Closes the back of a desktop voice companion and carries its speaker and charging port. Heights are above the desk, x from the middle (positive to the right, seen from the front), depths inward from the outer face.
- Mouth of the body: 45.9 mm wide, top at 60.2, upper corners radius 5.7, floor at 11.2, running down at both sides.
- Body's bosses: x = ±17.8, heights 15.7 and 55.1, ending 2.7 deep; 1.7 x 5 screws, heads 3.2 x 1.4.
- Speaker: 30 x 20 x 6.8 mm, corners radius 2, height 37, facing out, on foam 1.5 thick squeezed to 1. Its lead, two 0.8 mm wires side by side, goes down at x = -12.4, 7.2 deep.
- Tray over the speaker: two screws at x = ±19.5, height 37, seats 7.8 deep.
- Port board: face 8.3 deep, screws at x = ±9, height 20.5. Its USB-C socket, 8.94 x 3.26, ends 0.8 deep at x = 0; plug bodies reach 12.35 x 6.5.
- Switch knob: 2 mm square, x = 16.5, height 20.5, slides 2 mm sideways.
- 50 N push from outside; 20 N at the socket.
- 30,000 a year.

The cover is a 2 mm ABS plate with everything standing on its inner face, so the mould opens in a straight draw without slides. It drops into the mouth with 0.15 mm a side. The gate sits in a sunk pocket at the upper edge, where its vestige cannot touch the body.

Four short seats land on the body's bosses and carry the 50 N push. Screw heads sink 1.5 mm, deeper than their 1.4 mm height.

A collar 1.2 mm thick holds the speaker with 0.2 mm a side. Ribs tie the tray's posts to it. The grille's 28 holes of 1.5 mm give 49 mm² of opening. Two posts carry the port board at 8.3 mm.

Round the socket, a relief of 13 x 7.2 mm, 0.8 mm deep, lets the largest plug body reach the socket's mouth. The knob's slot is 4.8 x 2.8 mm, 0.4 mm clear all round its travel, in a shallow dish for a fingernail.

The part in build123d (millimetres):

```python
"""Rear cover. Lies on its outer face, at z = 0."""

from build123d import *

DRAFT, SHOW_DRAFT = 0.5, 1
SHUT_DRAFT = 3  # where the mould's halves shut on each other
GATE_POCKET_W, GATE_POCKET_D, GATE_POCKET_H = 4, 0.5, 1  # sinks a gate's vestige below an edge that fits into the shell
LEAD_IN = 0.3
ROOT_R = 0.25
INNER_R = 0.4
BODY_W = 49.5
BODY_H = 62
TOP_R = 7.5
ARCH_W = 43
ARCH_H = 9.4
ARCH_R = 4.5
WALL = 1.8
GUTTER_R = 0.8  # lowest corners of the body's mouth, where its floor runs down at both sides
COLUMN_X = 17.8
COLUMN_PITCH = 39.4
BEZEL_Z = 35.4
PILOT_D = 1.35
PILOT_L = 4.4
BOSS_D = 3.8
HEAD_BORE_D, HEAD_SEAT_T, SEAT_HOLE_D = 3.6, 1.2, 2.1  # sunk seats in moulded pieces
COVER_T, COVER_PLAY = 2, 0.15
HEAD_BORE_L, HEAD_BOSS_D = 1.5, 5
GRILLE_D, GRILLE_PITCH, GRILLE_COUNT = 1.5, 3, (7, 4)
TALL_RIB, SEAT_PLAY, LEAD_NOTCH_W, LEAD_NOTCH_D = 1.2, 0.2, 2.6, 3.2
POWER_X, POWER_SLOT, POWER_DISH, POWER_DISH_R = 16.5, (4.8, 2.8), (8, 4.6), 1.2  # opening for the power switch's knob
TRAY_SCREW_PITCH = 39
EAR_DROP = 2  # how far the tray's seats lie below the speaker's back
SPEAKER_W = 30
SPEAKER_H = 20
SPEAKER_T = 6.8
SPEAKER_R = 2
SPEAKER_Z = 37
SPEAKER_GASKET_T, SPEAKER_SQUEEZE = 1.5, 0.34
USB_L = 7.5
USB_Z, USB_OPENING, USB_RELIEF, USB_RELIEF_R, USB_RELIEF_D = 20.5, (9.4, 3.7), (13, 7.2), 0.8, 0.8  # takes the largest Type-C overmould, 12.35 x 6.5
PORT_HOLE_PITCH = 18
SPEAKER_SOCKET_X = -12.4
ROOM_W, ROOM_TOP, ROOM_FLOOR = BODY_W - 2 * WALL, BODY_H - WALL, ARCH_H + WALL
COLUMNS = [(x, BEZEL_Z + z) for z in (COLUMN_PITCH / 2, -COLUMN_PITCH / 2) for x in (-COLUMN_X, COLUMN_X)]
SPEAKER_UP = COVER_T + SPEAKER_GASKET_T * (1 - SPEAKER_SQUEEZE)
TRAY_UP = SPEAKER_UP + SPEAKER_T
COLLAR_UP, TRAY_BOSS_UP = TRAY_UP - SEAT_PLAY, TRAY_UP - EAR_DROP
COLLAR_W, COLLAR_H, COLLAR_R = SPEAKER_W + 2 * (SEAT_PLAY + TALL_RIB), SPEAKER_H + 2 * (SEAT_PLAY + TALL_RIB), SPEAKER_R + SEAT_PLAY + TALL_RIB
PORT_FACE_UP = USB_RELIEF_D + USB_L


def facing_down(z):
    return Plane(origin=(0, 0, z), x_dir=(-1, 0, 0), z_dir=(0, 0, -1))


def level(part, axis, at):
    """The largest flat face across the axis at that place."""
    return part.faces().filter_by(GeomType.PLANE).filter_by(axis).filter_by_position(axis, at - 0.01, at + 0.01).sort_by(SortBy.AREA)[-1]


def room_outline(less=0.0):
    """The body's mouth: one wall within the body's sides, its top and the arch between its two legs."""
    with BuildSketch() as outline:
        RectangleRounded(ROOM_W - 2 * less, 2 * (ROOM_TOP - less), TOP_R - WALL - less)
        split(bisect_by=Plane.XZ, keep=Keep.BOTTOM)
        RectangleRounded(ARCH_W + 2 * (WALL + less), 2 * (ROOM_FLOOR + less), ARCH_R + WALL + less, mode=Mode.SUBTRACT)
        fillet(outline.vertices().group_by(Axis.Y)[0], GUTTER_R - less)
    return outline.sketch


def gate_pocket(edge, parting):
    """Across the edge at that y, and down from the parting face."""
    with BuildPart() as pocket:
        with BuildSketch(facing_down(parting)):
            with Locations((0, edge)):
                Rectangle(GATE_POCKET_W, 2 * GATE_POCKET_D)
        extrude(amount=GATE_POCKET_H, taper=SHUT_DRAFT)
    return pocket.part


inner = Plane.XY.offset(COVER_T)
with BuildPart() as cover:
    with BuildSketch(facing_down(COVER_T)):
        add(room_outline(COVER_PLAY))
    extrude(amount=COVER_T, taper=DRAFT)
    chamfer(level(cover, Axis.Z, 0).edges(), LEAD_IN)
    add(gate_pocket(ROOM_TOP - COVER_PLAY, COVER_T), mode=Mode.SUBTRACT)
    # collar round the speaker, and the tray's bosses, each tied to it by a rib
    with BuildSketch(inner):
        with Locations((0, SPEAKER_Z)):
            with GridLocations(TRAY_SCREW_PITCH, 0, 2, 1):
                Circle(BOSS_D / 2)
    extrude(amount=TRAY_BOSS_UP - COVER_T, taper=DRAFT)
    with BuildSketch(inner):
        with Locations((0, SPEAKER_Z)):
            Rectangle(TRAY_SCREW_PITCH, TALL_RIB)
    extrude(amount=TRAY_BOSS_UP - COVER_T - 2 * LEAD_IN, taper=DRAFT)
    with BuildSketch(inner):
        with Locations((0, SPEAKER_Z)):
            RectangleRounded(COLLAR_W, COLLAR_H, COLLAR_R)
    extrude(amount=COLLAR_UP - COVER_T, taper=DRAFT)
    with BuildSketch(facing_down(COLLAR_UP)):
        with Locations((0, SPEAKER_Z)):
            RectangleRounded(COLLAR_W - 2 * TALL_RIB, COLLAR_H - 2 * TALL_RIB, COLLAR_R - TALL_RIB)
    seat = extrude(amount=COLLAR_UP - COVER_T, taper=DRAFT, mode=Mode.SUBTRACT).faces().sort_by(Axis.Z)[0]
    fillet(cover.edges().filter_by(lambda edge: seat.distance_to(edge @ 0.5) < 0.01), ROOT_R)
    chamfer(level(cover, Axis.Z, COLLAR_UP).inner_wires()[0].edges(), LEAD_IN)
    # bosses of the port board
    with BuildSketch(inner):
        with Locations((0, USB_Z)):
            with GridLocations(PORT_HOLE_PITCH, 0, 2, 1):
                Circle(BOSS_D / 2)
    extrude(amount=PORT_FACE_UP - COVER_T, taper=DRAFT)
    fillet(cover.edges(Select.LAST).filter_by(GeomType.CIRCLE).group_by(Axis.Z)[0], ROOT_R)
    # pilot holes; below the screw's reach they taper on down to the plate
    for middle, top, pitch in ((SPEAKER_Z, TRAY_BOSS_UP, TRAY_SCREW_PITCH), (USB_Z, PORT_FACE_UP, PORT_HOLE_PITCH)):
        with Locations((-pitch / 2, middle, top), (pitch / 2, middle, top)):
            CounterSinkHole(PILOT_D / 2, PILOT_D / 2 + LEAD_IN, PILOT_L, 90)
        with BuildSketch(facing_down(top - PILOT_L)):
            with Locations((-pitch / 2, middle), (pitch / 2, middle)):
                Circle(PILOT_D / 2)
        extrude(amount=top - PILOT_L - COVER_T, taper=2 * SHOW_DRAFT, mode=Mode.SUBTRACT)
    # notch for the speaker's lead, and the grille
    with BuildSketch(facing_down(COLLAR_UP)):
        with Locations((-SPEAKER_SOCKET_X, SPEAKER_Z - (COLLAR_H - TALL_RIB) / 2)):
            Rectangle(LEAD_NOTCH_W, 2 * TALL_RIB)
    extrude(amount=LEAD_NOTCH_D, taper=SHOW_DRAFT, mode=Mode.SUBTRACT)
    with Locations((0, SPEAKER_Z)):
        with GridLocations(GRILLE_PITCH, GRILLE_PITCH, *GRILLE_COUNT):
            Hole(GRILLE_D / 2)
    # sunk seats of the four screws
    with BuildSketch(inner):
        with Locations(*COLUMNS):
            Circle(HEAD_BOSS_D / 2)
    extrude(amount=HEAD_BORE_L + HEAD_SEAT_T - COVER_T, taper=DRAFT)
    with Locations(facing_down(0)):
        with Locations(*COLUMNS):
            CounterBoreHole(SEAT_HOLE_D / 2, HEAD_BORE_D / 2, HEAD_BORE_L, HEAD_BORE_L + HEAD_SEAT_T)
    # openings for the USB Type-C receptacle and the power switch's knob, with reliefs for the plug's body and a fingernail
    with BuildSketch():
        with Locations((0, USB_Z)):
            RectangleRounded(*USB_RELIEF, USB_RELIEF_R)
        with Locations((POWER_X, USB_Z)):
            RectangleRounded(*POWER_DISH, POWER_DISH_R)
    extrude(amount=USB_RELIEF_D, taper=SHOW_DRAFT, mode=Mode.SUBTRACT)
    with BuildSketch(facing_down(COVER_T)):
        with Locations((0, USB_Z)):
            SlotOverall(*USB_OPENING)
        with Locations((-POWER_X, USB_Z)):
            RectangleRounded(*POWER_SLOT, INNER_R)
    mouths = extrude(amount=COVER_T, mode=Mode.SUBTRACT).faces().group_by(Axis.Z)[-1]
    chamfer(cover.edges().filter_by(lambda edge: any(mouth.distance_to(edge @ 0.5) < 0.01 for mouth in mouths)), LEAD_IN)

result = cover.part
```
